- Holds and insulates the two charging strips at the tail of a mobile robot, where a dock presses on them.
- Datum: on the front face of a steel bracket, 60 mm wide, midway between the two 4.5 mm holes for this part. They lie level, at ±20 mm, and 16 mm below the bracket's top edge. M4 x 12 screws come through its 2.66 mm thickness.
- Strips: copper, 88 x 14 x 4.76 mm, level, centred 20 mm above and below the datum. Each has M4 threads at ±37 mm. Their screws, with a spring washer under each head, also carry the current to ring terminals behind.
- The cover's outer face is 33 mm in front of the bracket in the middle, and curves back nearly 3 mm to the sides of its opening, which is 98 x 68 mm. The strips must stand 1 to 3 mm proud of the cover's middle.
- 29 V, 12 A; light pressure from sprung contacts, many times a day.
- 150 a year.

At 150 a year a mould for one simple block isn't worth having, so I mill it from acetal plate. Acetal insulates, takes M4 threads and shrugs off repeated light knocks.

Depth follows from the cover: 30 mm plus the 4.76 mm strip puts the contact face 1.8 mm proud of the cover's middle. The face is 96 x 66 mm, which leaves 1 mm all round in the opening, 4 mm beyond the strips' ends and 6 mm beyond their outer edges. Between the strips lie 26 mm of plastic.

Four 4.5 mm holes run right through at ±37 and ±20 mm. Screws from behind pull the strips on, so no head stands in the contact face. Acetal creeps under their load, and the spring washers take that up and keep the joint tight. At ±37 mm they pass outside the 60 mm bracket, which keeps the live heads and their terminals off the steel.

Two blind M4 threads, 12 mm deep, take the bracket's screws, which reach 9 mm in. They end well short of the front.

The model, in CadQuery:

```python
"""Contact block, lying on its back: the datum is the origin, z points out of the robot's tail and y points up."""

import cadquery as cq

PITCH = {3: 0.5, 4: 0.7, 5: 0.8, 6: 1.0, 16: 1.0, 22: 1.5}
CLEAR = {3: 3.4, 4: 4.5, 5: 5.5, 6: 6.6}
STAND_SCREW = (194, 20)
CONTACT_BLOCK = (30, 96, 66)
CONTACT_PITCH = 40
CONTACT_SCREW_Y = 37
CONTACT_THREAD = 12


def grid(pitch, at=(0, 0)):
    """The corners of a rectangular hole pattern."""
    return sorted({(at[0] + i * pitch[0] / 2, at[1] + k * pitch[1] / 2) for i in (-1, 1) for k in (-1, 1)})


def bores(d, depth, points):
    """Holes that go up from the bottom face."""
    return cq.Workplane("XY").pushPoints(points).circle(d / 2).extrude(depth)


def blind_threads(d, depth, points):
    return bores(d, depth, points).union(bores(d - PITCH[d], depth + 4 * PITCH[d], points))


CONTACT_SCREWS = grid((2 * CONTACT_SCREW_Y, CONTACT_PITCH))

deep, wide, high = CONTACT_BLOCK
block = (
    cq.Workplane("XY")
    .rect(wide, high)
    .extrude(deep)
    .edges("|Z")
    .fillet(4)
    .cut(bores(CLEAR[4], deep, CONTACT_SCREWS))
    .cut(blind_threads(4, CONTACT_THREAD, grid((2 * STAND_SCREW[1], 0))))
)

result = block
```
